Background: below a robot's right armpit, a cover must close the body side of the shoulder. Datum: the crossing of the shoulder's axes; x runs down the arm, y forward, z outward, in mm.

Requirements:
- It continues the outer shoulder shell, whose edge runs at z −3 along the arm up to x 46, and slants from there across the armpit to x 32 at z −34. Further toward the body the armpit is open, for the yoke that carries the arm. The common outline is 132 deep and 104 wide at x 62.
- The upper arm's shell begins at x 141, 95 deep and 94 wide, and turns ±90° against this cover.
- Two M3 threads face forward in a bracket at y 44.5, z −11, x 68 and 98.
- The bracket inside reaches z −39 at x 46.6, and has a corner at y 33, z −37 that runs down to x 124. The drive in it reaches z −36.
- While the arm hangs, the chest is about 9 mm from the cover. The arm can be raised sideways to 130°.
- Light knocks; a visible surface.
- Removable without disturbing the drive.
- 60 a year.

The neighbours' edges fix the outline, so the work is in the seams and the fixing. This is an open trough, from x 46.6 to x 140. It leaves 0.6 mm to the outer shell along the arm and 1 mm to the turning upper arm. Across the armpit its end is square while the outer shell's edge slants away, so the gap there widens to 14.6 mm at z −34, where the armpit's opening begins. So the cover as drawn doesn't continue the outer shell there, as the brief asks. Its front and rear walls must run on to a slanted edge, from x 46.6 at z −3.6 to x 32.6 at z −34, which keeps the seam narrow. Further toward the body the end stays at x 46.6, clear of the yoke.

The wall is 2.5 mm of PA12. The drive and bracket inside don't touch it, though the bracket's corner comes within about 2.7 mm at x 124, so the cover carries only itself and the odd knock. Sintering follows the tapering curve without a mould and makes the bosses with the wall. Light blue paint finishes it.

Both screws enter from the front, where a driver can reach with the arm in place. Their 10 mm bosses run from the outer face in to the bracket, about 22 mm at the upper screw and 15 mm at the lower. Each has a 6.5 mm well, which hides the head, and a 4 mm floor for the screw to clamp. With the arm raised sideways and two screws out, the cover lifts away from the arm. While the arm hangs it can't come off: it must move some 35 mm to pass the bracket, and the chest is 9 mm away.

The part in CadQuery (millimetres):

```python
"""Right inner shoulder shell."""

import math
import cadquery as cq

WALL, SEAM = 2.5, 0.6
SHOULDER_ROWS = [(-53, -72, 71, -53, 53, 3.3), (14, -73, 71, -53, 53, 3.3), (62, -64, 68, -52, 52, 3.1), (100, -54, 59, -50, 50, 2.8), (140, -45, 50, -47, 47, 2.5)]
SHOULDER_TOP = 53
B_PLATE, C_D = 8, 72
ROLL_Y = 33
SHOULDER_SCREWS = [(x, -11) for x in (68, 98)]


def section(x, y0, y1, z0, z1, n):
    """The outline across X at x: y0 to y1 wide, z0 to z1 high. n: 2 an ellipse, 6 nearly square."""
    y, half, edges = (y0 + y1) / 2, (y1 - y0) / 2, []
    for high in (z1, z0):
        turns = [k * math.pi / 400 for k in range(401)]
        rise = [abs(math.sin(t)) ** (2 / n) if 0 < k < 400 else 0 for k, t in enumerate(turns)]
        fine = [cq.Vector(x, y + half * math.copysign(abs(math.cos(t)) ** (2 / n), math.cos(t)), high * r) for t, r in zip(turns, rise)]
        run = [0]
        for a, b in zip(fine, fine[1:]):
            run.append(run[-1] + (b - a).Length)
        points, i = [fine[0]], 0
        for k in range(1, 12):
            s = run[-1] * k / 12
            while run[i + 1] <= s:
                i += 1
            points.append(fine[i] + (fine[i + 1] - fine[i]) * ((s - run[i]) / (run[i + 1] - run[i])))
        points.append(fine[-1])
        ways = [cq.Vector(0, 0, math.copysign(run[-1] / 12, way * high)) for way in (1, -1)]
        edges.append(cq.Edge.makeSpline(points, tangents=ways, parameters=list(range(13)), scale=False))
    return cq.Wire.assembleEdges(edges)


def rounded(row, depth):
    """Rows that close an end over depth: a barrel about y."""
    x, y0, y1, z0, z1, n = row
    y, out = (y0 + y1) / 2, []
    for f in (0.12, 0.2, 0.3, 0.4, 0.5, 0.6, 0.7, 0.8, 0.87, 0.93, 0.97, 0.99, 1):
        fy = 0.7 + 0.3 * f
        out.append((x + depth * (1 - math.sqrt(1 - f * f)), y + (y0 - y) * fy, y + (y1 - y) * fy, z0 * f, z1 * f, n))
    return out[::1]


def even(rows):
    """Rows at even steps, on curves that pass through the given ones and never overshoot them."""
    steps = [math.hypot(b[0] - a[0], max(abs(v - u) for u, v in zip(a[1:5], b[1:5]))) for a, b in zip(rows, rows[1:])]
    rates = [[(v - u) / h for u, v in zip(a, b)] for a, b, h in zip(rows, rows[1:], steps)]
    slopes = [rates[0], *([2 * p * q / (p + q) if p * q > 0 else 0 for p, q in zip(a, b)] for a, b in zip(rates, rates[1:])), rates[-1]]
    out, count = [], min(max(round(sum(steps) / 15), 16), 36)
    for i in range(count):
        s, k = i * sum(steps) / (count - 1), 0
        while k < len(steps) - 1 and s > steps[k]:
            s, k = s - steps[k], k + 1
        t, h = s / steps[k], steps[k]
        out.append([(1 + 2 * t) * (1 - t) ** 2 * a + t * (1 - t) ** 2 * h * p + t * t * (3 - 2 * t) * b + t * t * (t - 1) * h * q for a, b, p, q in zip(rows[k], rows[k + 1], slopes[k], slopes[k + 1])])
    return out


def skin(rows, wall=0.0):
    """A smooth solid along X through the rows, closed at its start; with wall, the room inside it, which runs past the open end."""

    def slope(k, i):
        before, after = rows[max(k - 1, 0)], rows[min(k + 1, len(rows) - 1)]
        return (after[i] - before[i]) / (after[0] - before[0])

    inset = [(r[0], *(r[i] + wall * math.hypot(1, slope(k, i)) * (1 if i % 2 else -1) for i in range(1, 5)), r[5]) for k, r in enumerate(rows)]
    first, *middle, last = inset
    start = rounded((first[0] + wall, *first[1:]), SHOULDER_TOP - wall)[::-1]
    start.sort(key=lambda r: r[0])
    end = (last[0] + (1 if wall else 0), *last[1:])
    loft = cq.Solid.makeLoft([section(*r) for r in even([*rounded_order(start), *middle, end])])
    return cq.Workplane(obj=loft)


def rounded_order(rows):
    """The closing rows from the smallest to the full section."""
    return sorted(rows, key=lambda r: r[4])


LINK_JOG = C_D / 2 + 0.5 - ROLL_Y
SCREW_Y = ROLL_Y + B_PLATE + LINK_JOG
FLOOR, BOSS, WELL = 4, 10, 6.5  # under a shell's screw heads; across its bosses and the holes down them


def column(d, start, length):
    """Cylinders along +y on the screws' places."""
    return cq.Workplane("XZ", origin=(0, SCREW_Y + start, 0)).pushPoints(SHOULDER_SCREWS).circle(d / 2).extrude(-length)


SHOULDER_SPLIT, ARMPIT = -3, 46

above = (
    cq.Workplane("XZ")
    .polyline([(-80, -80), (ARMPIT + SEAM, -80), (ARMPIT + SEAM, SHOULDER_SPLIT - SEAM), (160, SHOULDER_SPLIT - SEAM), (160, 80), (-80, 80)])
    .close()
    .extrude(200, both=True)
)

# The skin less its room, in which the bosses stand
room = skin(SHOULDER_ROWS, WALL).cut(column(BOSS, 0, 150), clean=False)
result = (
    skin(SHOULDER_ROWS)
    .cut(room, clean=False)
    .cut(above, clean=False)
    # Sunk holes for M3 screws, down the bosses
    .cut(column(3.4, -1, FLOOR + 2), clean=False)
    .cut(column(WELL, FLOOR, 156), clean=False)
)
```
